- Bevel wheel and cross shaft that pass a robot's last-axis drive through the tilt axis.
- Datum: the point where wheel and pinion axes cross at 90°; z outward along the wheel's axis.
- Pinion: straight bevel, module 1.75, 10 teeth, shift +0.35. Ratio 4.1 to 1.
- Bearings (bore x outside x width): 15 x 32 x 9 from z = −20; 20 x 42 x 8 from −4; 17 x 35 x 8 from 15.5.
- A 15 mm bore seal sleeve fills z = −11 to −4. A 1 mm shim lies on the 20 mm bearing, z = 4 to 5.
- A mitre gear with a 12 mm hexagon bore sits from z = −31 to −21, with a 1 mm shim behind it. An M6 screw clamps it through a washer 18 mm across and 1.6 mm thick, which spans the hexagon bore.
- Gear room: 78 mm diameter, z = 4 to 15.5.
- Torque: 20 N·m rated, 40 N·m peak, both ways, in oil and grease.
- Yearly need: 400.

Wheel and shaft are one piece, because a joint between them would need room that the short cross shaft lacks. It is turned from 16MnCr5. The 41 tooth gaps and the hexagon are milled, then it is case-hardened and ground on the journals and on the hexagon's flats: the mitre gear is pressed on with 0.01 mm, and the quench moves the steel by about 0.05 mm.

The teeth are 8 mm wide and reach 72 mm diameter, 3 mm clear of the room all round. At peak they carry 40 / 0.032 = 1.25 kN. Journals of 20 and 17 mm hold the disc from both sides, and a 15 mm journal runs on into the tilting part.

The hexagon drives the mitre gear without a key. Taken as a 12 mm rod with a 6 mm thread in it, it sees about 126 MPa at 40 N·m. It ends 0.4 mm short of the gear's face, so the screw clamps gear, shim, the 15 mm bearing's inner ring and the sleeve against the 20 mm journal's shoulder.

The model, in build123d:

```python
"""Roll wheel."""

import math
from typing import NamedTuple
from build123d import *

class Bolts(NamedTuple):
    """A set of screws. The heads point along way and bear at seat; the tapped piece begins at face."""
    m: int
    length: int
    way: str
    seat: float
    face: float
    points: tuple
    standard: str = "ISO4762"


class Gear(NamedTuple):
    module: float
    teeth: int
    shift: float = 0


class Bevel(NamedTuple):
    """Straight bevel teeth at right angles to a mate; the cone's apex is the origin."""
    module: float
    teeth: int
    mate: int
    width: float
    shift: float = 0


class Ring(NamedTuple):
    """A bearing, seal or spacer."""
    bore: float
    outside: float
    width: float


def polar(radius, angle, centre=(0, 0)):
    return centre[0] + radius * math.cos(math.radians(angle)), centre[1] + radius * math.sin(math.radians(angle))


def circle_of(diameter, count, start=0, centre=(0, 0)):
    return tuple(polar(diameter / 2, start + 360 * k / count, centre) for k in range(count))


def centre_distance(a, b):
    return a.module * (a.teeth + b.teeth) / 2


LEAD_IN = 0.5  # chamfer at each seat and shaft end
TIGHT = 0.011  # an m5 journal, over the bore of its bearing; outer rings are a push fit
PITCH = {3: 0.5, 4: 0.7, 5: 0.8, 6: 1, 8: 1.25, 10: 1.5, 12: 1.75, 16: 2, 20: 2.5}
B6002 = Ring(15, 32, 9)
B16003, B16004 = Ring(17, 35, 8), Ring(20, 42, 8)
WASHERS = {"Pinion washer": Ring(8.4, 30, 2), "Mitre washer": Ring(6.4, 18, 1.6), "Keeper washer": Ring(4.3, 12, 1)}
SHIMS = {"Forearm shim": Ring(80, 100, 1), "Wrist shim": Ring(25, 35, 0.5),  # picked at assembly: these two set the taper rollers' preload and take up the bevel wheels' end play,
         "Tilt wheel shim": Ring(40, 46, 1), "Roll wheel shim": Ring(20, 28, 1), "Cross shaft shim": Ring(15, 21, 1), "Spindle shim": Ring(17, 24, 1)}  # and these set the backlash of each bevel mesh
WRIST_SPUR = Gear(1, 44)
ROLL_WHEEL = Bevel(1.75, 41, 10, 8, -0.35)
BACKLASH = 0.06  # off each gear's teeth
BEVEL_ADDENDUM, BEVEL_DEDENDUM, BEVEL_WEB = 0.8, 1.05, 11
SIDE_Y = centre_distance(WRIST_SPUR, WRIST_SPUR)
CHEEK_FACE = 61
RIGHT_FLOOR = 48
RIGHT_SEAT = RIGHT_FLOOR - B16004.width
COVER_BEARING_Y = CHEEK_FACE - 1.5  # each bevel wheel runs in the fork and in its cover, whose bearing lies flush with its spigot
MITRE_FLATS = 12
MITRE_FRONT = 13
MITRE_BACK = 23
NIP = 0.4
MITRE_BOLT = Bolts(6, 12, "-Z", MITRE_FRONT - WASHERS["Mitre washer"].width, MITRE_FRONT + NIP, ((0, 0),), "ISO7380")
WAYS = {"+X": (1, 0, 0), "-X": (-1, 0, 0), "+Y": (0, 1, 0), "-Y": (0, -1, 0), "+Z": (0, 0, 1), "-Z": (0, 0, -1)}
CUT = Mode.SUBTRACT


def point(axis, along, at=(0, 0)):
    return Vector({"X": (along, at[0], at[1]), "Y": (at[0], along, at[1]), "Z": (at[0], at[1], along)}[axis[-1]])


def spot(way, along=0, at=(0, 0)):
    """The place whose z points along way."""
    return Plane(point(way, along, at), x_dir=(0, 1, 0) if way[-1] == "X" else (1, 0, 0), z_dir=WAYS[way]).location


def outline(corners, axis="Z", along=0):
    """A face across the axis, with its corners rounded."""
    tips, ends = [point(axis, along, c) for c in corners], []
    for k, (tip, corner) in enumerate(zip(tips, corners)):
        if len(corner) < 3 or not corner[2]:
            ends.append((tip,))
            continue
        back, on = (tips[k - 1] - tip).normalized(), (tips[(k + 1) % len(tips)] - tip).normalized()
        half = math.radians(back.get_angle(on)) / 2
        leg = corner[2] / math.tan(half)
        ends.append((tip + back * leg, tip + (back + on).normalized() * corner[2] * (1 / math.sin(half) - 1), tip + on * leg))
    edges = []
    for this, following in zip(ends, ends[1:] + ends[:1]):
        if len(this) == 3:
            edges.append(Edge.make_three_point_arc(*this))
        edges.append(Edge.make_line(this[-1], following[0]))
    return Face(Wire(edges))


def prism(corners, axis, start, end, mode=Mode.ADD, place=Location()):
    way = (place * Pos(point(axis, 1))).position - place.position
    return extrude(place * outline(corners, axis, start), end - start, dir=way, mode=mode)


def turned_at(profile, places, mode=Mode.ADD):
    """A profile of (radius, z), revolved about the z of each place."""
    solid = Solid.revolve(outline(profile, "Y"), 360, Axis.Z)
    return add([place * solid for place in places], mode=mode)


def turned(profile, axis="Z", at=(0, 0), mode=Mode.ADD):
    place = spot("+" + axis, 0, at)
    return revolve(place * outline(profile, "Y"), Axis(place), mode=mode)


def thread_depth(bolts):
    return bolts.length - abs(bolts.seat - bolts.face) + 1.5 * PITCH[bolts.m]


def tapped_holes(bolts, through=0, place=Location()):
    """Threads at the major diameter: through a wall of that thickness, or blind, with the tap drill's run-out."""
    r, core, depth = bolts.m / 2, (bolts.m - PITCH[bolts.m]) / 2, thread_depth(bolts)
    drilled = depth + 2 * PITCH[bolts.m]
    end = ((r, -through), (0, -through)) if through else ((r, -depth), (core, -depth), (core, -drilled), (0, -drilled - core * math.tan(math.radians(20))))
    turned_at(((0, 0), (r, 0), *end), [place * spot(bolts.way, bolts.face, at) for at in bolts.points], CUT)


def hexagon(flats):
    return circle_of(flats / math.cos(math.pi / 6), 6)


def cone_point(bevel, height, outer=True):
    """(radius, z) of a point so many modules above the pitch cone, at the teeth's outer or inner end."""
    angle, length = math.atan2(bevel.teeth, bevel.mate), bevel.module * math.hypot(bevel.teeth, bevel.mate) / 2
    share, rise = 1 if outer else 1 - bevel.width / length, height * bevel.module
    return share * (length * math.sin(angle) + rise * math.cos(angle)), share * (length * math.cos(angle) - rise * math.sin(angle))


def bevel_rim(bevel):
    """The blank's profile round the teeth: inner root, inner tip, outer tip, outer root."""
    tip, root = BEVEL_ADDENDUM + bevel.shift, bevel.shift - BEVEL_DEDENDUM - 0.2
    return cone_point(bevel, root, False), cone_point(bevel, tip, False), cone_point(bevel, tip), cone_point(bevel, root)


def bevel_flank(bevel, height):
    """The point of a spherical involute so many modules above the pitch cone, beside the gap on +x, in the plane that touches the back cone there."""
    pressure, pitch = math.radians(20), math.atan2(bevel.teeth, bevel.mate)
    base, (r, z) = math.asin(math.sin(pitch) * math.cos(pressure)), cone_point(bevel, height)
    involute = lambda cone: math.acos(math.cos(cone) / math.cos(base)) / math.sin(base) - math.acos(math.tan(base) / math.tan(cone))
    thickness = math.pi / 2 + 2 * bevel.shift * math.tan(pressure) - BACKLASH / bevel.module
    half_gap = (math.pi - thickness) / bevel.teeth - involute(pitch) + involute(max(math.atan2(r, z), base))
    ray, middle = Vector(*polar(r, math.degrees(half_gap)), z), point("Y", 0, cone_point(bevel, 0))
    return ray * middle.dot(middle) / ray.dot(middle)


def bevel_gap(bevel):
    """One tooth gap, centred on +x, that tapers to the apex."""
    root, tip = bevel.shift - BEVEL_DEDENDUM, bevel.shift + BEVEL_ADDENDUM + 0.1
    left = [bevel_flank(bevel, root + (tip - root) * k / 10) for k in range(11)]
    sections, crown = [], bevel_flank(bevel, tip + 0.3)
    for share in (0.56, 1.12):
        a, b = ([Vector(p.X, side * p.Y, p.Z) * share for p in left] for side in (1, -1))
        sections.append(Wire([Edge.make_spline(a), Edge.make_three_point_arc(a[-1], Vector(crown.X, 0, crown.Z) * share, b[-1]), Edge.make_spline(b[::-1]), Edge.make_line(b[0], a[0])]))
    return Solid.make_loft(sections, ruled=True)


def bevel_teeth(bevel):
    gap = bevel_gap(bevel)
    add([Rot(0, 0, 360 * (k + 0.5) / bevel.teeth) * gap for k in range(bevel.teeth)], mode=CUT)


def wheel_disc(bevel, shoulder, face):
    """A bevel wheel's profile, from the shoulder that bears on its shim, round the teeth, to the journal in the cover."""
    _, inner, outer, _ = bevel_rim(bevel)
    stub, r = COVER_BEARING_Y - SIDE_Y, (B16003.bore + TIGHT) / 2
    back, end = stub - 0.5, stub + B16003.width - LEAD_IN
    return ((shoulder, face), (shoulder, BEVEL_WEB), (inner[0], BEVEL_WEB), inner, outer, (outer[0], back - LEAD_IN), (outer[0] - LEAD_IN, back),
            (10, back), (10, stub), (r, stub), (r, end - LEAD_IN), (r - LEAD_IN, end), (0, end))


def mitre_seat(shift=0):
    """The hexagon that a mitre gear is pressed on, with the thread of its screw."""
    prism(hexagon(MITRE_FLATS + TIGHT), "Z", MITRE_BOLT.face + shift, MITRE_BACK + 1 + shift)
    tapped_holes(MITRE_BOLT, place=Pos(0, 0, shift))


shaft, journal = (B6002.bore + TIGHT) / 2, (B16004.bore + TIGHT) / 2
step, collar, shoulder = MITRE_BACK + NIP - SIDE_Y, RIGHT_SEAT - SIDE_Y, RIGHT_FLOOR + SHIMS["Roll wheel shim"].width - SIDE_Y
with BuildPart() as part:
    turned(((0, step), (shaft - 0.7, step), (shaft, step + 0.7), (shaft, collar), (journal - LEAD_IN, collar), (journal, collar + LEAD_IN), (journal, shoulder),
            *wheel_disc(ROLL_WHEEL, 13, shoulder)))
    bevel_teeth(ROLL_WHEEL)
    mitre_seat(-SIDE_Y)

result = part.part
```
